Two ball bearings at the foot of an upright lifting screw sit flush in the top of a round housing, 72 mm across with four M5 screws on a 58 mm circle, and something has to keep them from rising out. Their outer rings measure 35 mm outside and 27 mm inside, the inner rings turn with the screw and are 26 mm across, and the screw above them is 20 mm thick. The mast's weight holds the bearings down, so at most 250 N ever push up; at the bottom of the stroke moving screw heads stop 13 mm above the housing and may overrun by 4 mm, over the housing's own 5 mm high screw heads. One goes into each of 150 lifts a year.

Height decides the thickness. Of the 13 mm over the housing, 4 go to the overrun and 5 to the screw heads, which leaves 4. A 3 mm sheet fits with 1 mm to spare and is ample for 250 N.

The bore is 29 mm. The ring then covers the outer bearing ring by 3 mm all round and clears the turning inner ring by 1.5 mm, so it can't rub.

Outside it matches the housing's 72 mm, and four 5.5 mm holes put it under the screws that are there anyway. It needs no fit, since it only keeps the bearings in and doesn't preload them. So it is laser cut from S235, tumbled and zinc plated, with no turning.

The model, in OpenSCAD:

```openscad
// Bearing ring.

$fn = 96;

HOUSING_D = 72;
HOUSING_PCD = 58;
THROAT = 29;
RING_T = 3;
BOLT_CLEAR = 5.5;  // M5
eps = 0.01;

// Four holes on the diagonals of a pitch circle.
module on_circle(d) {
    for (a = [45 : 90 : 315])
        rotate([0, 0, a])
            translate([d / 2, 0, 0])
                children();
}

module hole(d, depth) {
    translate([0, 0, -eps])
        cylinder(d = d, h = depth + 2 * eps);
}

difference() {
    cylinder(d = HOUSING_D, h = RING_T);
    hole(THROAT, RING_T);
    on_circle(HOUSING_PCD)
        hole(BOLT_CLEAR, RING_T);
}
```
